The face of a vacuum gripper has to seal on cardboard cartons with tape and slight bulges. It lies under a flat plate, 228 by 148 mm, with 15 suction holes of 5 mm: five columns 39 mm apart and three rows 32 mm apart, centred on the plate. Four M5 screw holes also come through it, 103 and 56 mm from its centre lines. Each hole has its own valve, which shuts when air rushes in, so no hole may share its air with another. With five holes open, the other ten must hold a 12 kg carton that is swung at 17 m/s²; the vacuum is 75 kPa, and friction on board about 0.5. It wears and gets replaced. 200 are needed a year, without a mould.

Swinging asks 12 × 17 / 0.5 = 408 N of pressing force, and the carton's weight another 118, so 526 N. That has to come from ten cells.

I give every hole its own cell, 35.5 × 39 mm with R4 corners. Ten of them at 75 kPa pull 10 × 1,371 × 0.075 = 1,030 N, about twice the need. The walls between cells are 8.2 mm thick. To use the whole plate, the cells stand 43.7 and 47.2 mm apart, wider than the holes; even the outermost holes still open fully into their cells, 1.8 mm from the wall at the closest. The four screw holes open into the corner cells, so their threads have to be sealed.

The pad is soft closed-cell foam, 20 mm thick, so that it can settle over tape and bulges. Open-cell foam would let air through the walls, from one cell to the next. Its outline matches the plate. A laser cuts outline and cells from sheet in one go, which needs no tool and makes a spare quick to cut.

CAD program (build123d, mm):

```python
"""Foam pad."""

import math
from collections import defaultdict, namedtuple
from build123d import *

def corners(a, b, centre=(0, 0)):
    return [(centre[0] + i * a, centre[1] + j * b) for i, j in ((1, 1), (-1, 1), (-1, -1), (1, -1))]


def oblong(length, width, radius, centre=(0, 0)):
    return [(*corner, radius) for corner in corners(length / 2, width / 2, centre)]


WAYS = {"+X": (1, 0, 0), "-X": (-1, 0, 0), "+Y": (0, 1, 0), "-Y": (0, -1, 0), "+Z": (0, 0, 1), "-Z": (0, 0, -1)}
PITCH = {3: 0.5, 4: 0.7, 5: 0.8, 6: 1, 8: 1.25, 10: 1.5, 12: 1.75, 16: 2, 20: 2.5}
DRAFT = 1.5
LEAD_IN = 0.8
EDGE_BREAK = 0.3
PAD_L = 224
PAD_W = 144
FOAM_T = 20
CELLS, CELL, CELL_WALL = [(i, j) for i in range(-2, 3) for j in (-1, 0, 1)], (35.5, 39, 4), 8.2
Panel = namedtuple("Panel", "outline holes flaps", defaults=((), ()))
Sheet = namedtuple("Sheet", "thickness radius panel cuts", defaults=((),))


def tongue(width, length, radius=0):
    return [(0, 0), (width, 0), *([(width, length, radius), (0, length, radius)] if radius else [(width, length), (0, length)])]


FOAM_PAD = Sheet(FOAM_T, 0, Panel(oblong(PAD_L + 4, PAD_W + 4, 4), [oblong(*CELL, (i * (CELL[0] + CELL_WALL), j * (CELL[1] + CELL_WALL))) for i, j in CELLS]))


def point(way, level, spot):
    """The place of a spot on the face at `level` that looks along `way`."""
    place = list(spot)
    place.insert("XYZ".index(way[1]), level)
    return tuple(place)


def facing(way, level, spot=(0, 0)):
    """A frame on that face, with its z looking out."""
    return Plane(point(way, level, spot), x_dir=(0, 1, 0) if way[1] == "X" else (1, 0, 0), z_dir=WAYS[way]).location


def rounded(points):
    """A polygon; a third number rounds that corner."""
    with BuildSketch(mode=Mode.PRIVATE) as sketch:
        with BuildLine():
            Polyline(*[p[:2] for p in points], close=True)
        make_face()
        for x, y, radius in (p for p in points if len(p) > 2):
            fillet(sketch.vertices().sort_by_distance((x, y, 0))[0], radius)
    return sketch.sketch.face()


def spun(profile, at=Location()):
    """A solid of revolution from (radius, z) corners."""
    with BuildPart(mode=Mode.PRIVATE) as solid:
        revolve(Plane.XZ * rounded(profile), Axis.Z)
    return at * solid.part.solid()


def drafted(face, length, way, angle=DRAFT):
    """A face drawn out along `way`, narrowing by the draft."""
    solid = Solid.extrude(face, Vector(way) * length)
    walls = [f for f in solid.faces() if abs(f.normal_at().dot(Vector(way))) < 0.5]
    return solid.draft(walls, Plane(face.center(), z_dir=way), angle) if angle else solid


def block(plan, z0, z1, edge=0, angle=DRAFT):
    """A cast body with this plan, drafted from z0 toward z1, where its edge is rounded."""
    with BuildPart(mode=Mode.PRIVATE) as body:
        add(drafted(Pos(0, 0, z0) * rounded(plan), abs(z1 - z0), (0, 0, 1 if z1 > z0 else -1), angle))
        if edge:
            fillet(body.faces().sort_by(Axis.Z)[-1 if z1 > z0 else 0].edges(), edge)
    return body.part.solid()


def edges_of_angle(part, angle):
    """The edges at which the skin turns by this angle, without those of holes."""
    normals = defaultdict(list)
    for face in part.faces():
        for edge in face.outer_wire().edges().filter_by(lambda e: e.length > EDGE_BREAK):
            normals[edge].append(face.normal_at(edge @ 0.5))
    return [edge for edge, (first, *other) in normals.items() if other and math.isclose(first.get_angle(*other), angle, abs_tol=0.1)]


def tap_drill(cut):
    """Diameter and depth of the hole under a thread."""
    pitch = cut.pitch or PITCH[cut.d]
    return round(cut.d - pitch + 0.01, 1), cut.depth + 3 * pitch


def cutter(cut):
    """What one feature takes away, with its face on z = 0."""
    if isinstance(cut.d, tuple):
        return block(oblong(*cut.d), 0, cut.depth, angle=0)
    r, low = cut.d / 2, -cut.depth
    if cut.kind == "face":
        return spun([(cut.keep / 2, 0), (r, 0), (r, cut.depth), (cut.keep / 2, cut.depth)])
    if cut.kind == "tap":
        core, deep = tap_drill(cut)
        return spun([(0, 0), (r, 0), (r, low), (core / 2, low), (core / 2, -deep), (0, -deep)])
    mouth = {"seat": LEAD_IN, "sunk": (cut.core - cut.d) / 2}.get(cut.kind)
    return spun([(0, 0), *([(r + mouth, 0), (r, -mouth)] if mouth else [(r, 0)]), (r, low), (0, low - 0.3 * cut.d * (cut.kind in ("blind", "sunk")))])


def machine(cuts):
    """Takes the machined features off the part that is being built."""
    for kinds in (("face",), ("bore",), ("seat", "hole", "blind", "sunk", "ream", "dowel"), ("pilot", "tap")):
        tools = [cut.turn * facing(cut.way, cut.level, spot) * tool for cut in cuts if cut.kind in kinds for tool in [cutter(cut)] for spot in cut.spots]
        if tools:
            add(tools, mode=Mode.SUBTRACT)


def panel_face(panel):
    with BuildSketch(mode=Mode.PRIVATE) as sketch:
        add(rounded(panel.outline))
        for hole in panel.holes:
            if isinstance(hole, list):
                add(rounded(hole), mode=Mode.SUBTRACT)
            else:
                with Locations(hole[:2]):
                    Circle(hole[2] / 2, mode=Mode.SUBTRACT)
    return sketch.sketch.face()


def flap_edge(flap):
    return Pos(*flap.start) * Rot(0, 0, math.degrees(math.atan2(flap.end[1] - flap.start[1], flap.end[0] - flap.start[0])))


def cut_rim(part, thickness):
    """The edges that the laser leaves along the outline, on both sides of the sheet."""
    return [edge for edge in edges_of_angle(part, 90) if not math.isclose(edge.length, thickness)]


sheet = FOAM_PAD
brushed = False

def fold(panel, at):
    extrude(at * panel_face(panel), sheet.thickness, dir=at.z_axis.direction)
    for flap in panel.flaps:
        edge = at * flap_edge(flap)
        middle = Pos(0, 0, sheet.thickness + sheet.radius if flap.angle > 0 else -sheet.radius)
        hinge = (edge * middle).x_axis
        section = Plane.XZ * rounded(tongue(math.dist(flap.start, flap.end), sheet.thickness))
        revolve(edge * section, hinge if flap.angle > 0 else -hinge, abs(flap.angle))
        fold(flap.panel, edge * middle * Rot(flap.angle, 0, 0) * middle.inverse())

with BuildPart() as part:
    fold(sheet.panel, Location())
    if brushed:
        chamfer(cut_rim(part.part, sheet.thickness), EDGE_BREAK)
    machine(sheet.cuts)

result = part.part
```
